Two cooling fans blow out through slots in a robot's rear cover. Without a closed path between them, a fan draws its own warm air back in. Please design that path; at two a robot we need 600 a year.

Datum is the centre of the fan's outlet face. The fan frame is 120 square round a 114 bore and stays on the chassis. Four screw heads, 7 across and 4 high, stand on its outlet face at 105 centres each way. The cover's inner face is 12.6 away at that height and leans 4 degrees, nearer to the fan at the top. The cover is ABS, and its slots fill a field 104 wide and 98 high, centred on the fan.

The cover is drawn straight back for service and must come away from the fan without tools. The only load is the fan's air pressure, indoors.

The duct has to leave with the cover, so it belongs to the cover and only faces the fan. ABS square duct bonds to an ABS wall with solvent, and a saw makes the part without a tool.

It is 120 square outside, like the fan frame. The 2 mm wall leaves 116 inside, which takes in the whole 104 x 98 field of slots.

One end is cut square and stops 2 short of the fan frame, so nothing rubs when the cover slides on. The screw heads reach 2 into the duct and clear its walls by 2. The other end is mitred at 4 degrees to lie flat on the leaning wall. The length at the centre is 10.6, which with the 2 mm gap fills the 12.6.

Left open, the gap is a slit of about 940 mm² round the duct, beside 5,700 mm² of slots, so about a seventh of the air can turn back. A self-adhesive soft foam strip, 3 wide and 3 thick, therefore goes all round the rim of the fan frame's outlet face. The rim is 3 wide at its narrowest, and the strip clears the screw heads by 1. The duct's square end presses it to 2, which closes the path, and draws straight off it with the cover.

The part in OpenSCAD (millimetres):

```openscad
/*
Fan duct. Bonded round the vents, so that a fan doesn't draw its own air back

The origin is the centre of the square end, 2 from the fan's outlet face; z points to the cover and x down.
A soft foam strip on the fan frame's rim, 3 thick, is pressed to 2 and closes that gap.
*/

$fn = 96;

WALL = 4;
DRAFT = 4;
SLOT_TOP = 210;
REAR_X = -402;
FAN_Z = 430;
FAN_SIZE = 120;
DUCT_X = -372;
DUCT_WALL = 2;
LEAN = tan(DRAFT);
DUCT_L = round(100 * (DUCT_X - REAR_X - (FAN_Z - SLOT_TOP) * LEAN - WALL - 0.05)) / 100;

eps = 0.01;

// Square block with its top leaning along x
module leaning_block() {
    half = FAN_SIZE / 2;
    rotate([90, 0, 0])
        linear_extrude(height = FAN_SIZE, center = true)
            polygon([
                [-half, 0],
                [half, 0],
                [half, DUCT_L + half * LEAN],
                [-half, DUCT_L - half * LEAN]
            ]);
}

difference() {
    leaning_block();
    translate([0, 0, -eps])
        linear_extrude(height = 2 * DUCT_L)
            square(FAN_SIZE - 2 * DUCT_WALL, center = true);
}
```
